A small electrical box has to stand behind the pipe of a water monitor, with no holes or welds added to the pipe. Heights in mm from the top face of the pipe's flange, angles from straight ahead.
- Flange: 99 across; a weld neck of 72 rises from it round the pipe. From 4 up the pipe, 65 across, bends over to the right on a radius of 75.
- Ten M5 screws hold the flange down on a circle of 86. Those at 144°, 180° and 216° may be longer.
- Box: 115 wide, 62 high, corner radius 6; its back stands 72 behind the pipe's axis, its centre 43 up. Four M4 threads in the back, on 103 × 50.
- Box and fittings weigh less than 1 kg.
- Outdoors, hosed down, unpainted.
- 300 a year.

An angle of 4 mm 304 sheet does it: laser-cut flat, with one bend of 4 mm inside radius. That needs no tool of its own, and the steel needs no paint.

The foot is 70 wide and shares three of the flange's screws, so the pipe stays as it is. Its front edge is cut to a radius of 37.5, which clears the 72 weld neck by 1.5 mm. The upright plate follows the box's outline, 115 × 62, with its top at 74, and takes four M4 screws from the front into the box's back.

A window of 85 × 38 in the plate saves 0.1 kg. The box covers it, and the screws lie outside it.

The part in CadQuery (millimetres):

```python
"""Box bracket."""

import math
import cadquery as cq

PAN_Z = 134  # this, BOX_Z and STAND_Z count from the monitor's inlet; the part's own z = 0 is the flange's top face
HOUSING_TO = 96
SWIVEL_PCD = 86
SWIVEL_SCREWS = 10
LOOP_FLANGE_T = 7
BOX_L = 115
BOX_H = 62
BOX_R = 6
BOX_X, BOX_Z = -72, PAN_Z + 146
BOX_SCREWS = (BOX_L - 2 * BOX_R, BOX_H - 2 * BOX_R)
STAND_T, STAND_R, STAND_BORE = 4, 4, 75  # sheet bracket in front of the box
STAND_FRONT, STAND_FOOT_W, STAND_WINDOW = -28, 70, (85, 38)
STAND_Z = PAN_Z + HOUSING_TO + LOOP_FLANGE_T
STAND_TOP = BOX_Z + BOX_H / 2 - STAND_Z


def polar(r, angle):
    return r * math.cos(math.radians(angle)), r * math.sin(math.radians(angle))


def circle_of(d, count, start=0):
    return [polar(d / 2, start + 360 * k / count) for k in range(count)]


STAND_HOLES = circle_of(SWIVEL_PCD, SWIVEL_SCREWS)[4:7]  # it shares three of the flange's screws

side = (
    cq.Workplane("XZ")
    .moveTo(STAND_FRONT, 0)
    .lineTo(STAND_FRONT, STAND_T)
    .lineTo(BOX_X + STAND_T + STAND_R, STAND_T)
    .tangentArcPoint((BOX_X + STAND_T, STAND_T + STAND_R), relative=False)
    .lineTo(BOX_X + STAND_T, STAND_TOP)
    .lineTo(BOX_X, STAND_TOP)
    .lineTo(BOX_X, STAND_R + STAND_T)
    .tangentArcPoint((BOX_X + STAND_R + STAND_T, 0), relative=False)
    .close()
    .extrude(STAND_FOOT_W / 2, both=True)
)

# the plate that the box lies on
box_plane = cq.Workplane("YZ", origin=(BOX_X, 0, STAND_TOP - BOX_H / 2))
plate = box_plane.rect(BOX_L, BOX_H).extrude(STAND_T).edges("|X").fillet(BOX_R)
window = box_plane.rect(*STAND_WINDOW).extrude(STAND_T).edges("|X").fillet(BOX_R)
box_screws = box_plane.rarray(*BOX_SCREWS, 2, 2).circle(4.5 / 2).extrude(STAND_T)

bore = cq.Workplane("XY").circle(STAND_BORE / 2).extrude(STAND_T)
stand_screws = cq.Workplane("XY").pushPoints(STAND_HOLES).circle(5.5 / 2).extrude(STAND_T)

bracket = side.union(plate).cut(window).cut(box_screws).cut(bore).cut(stand_screws)

result = bracket
```
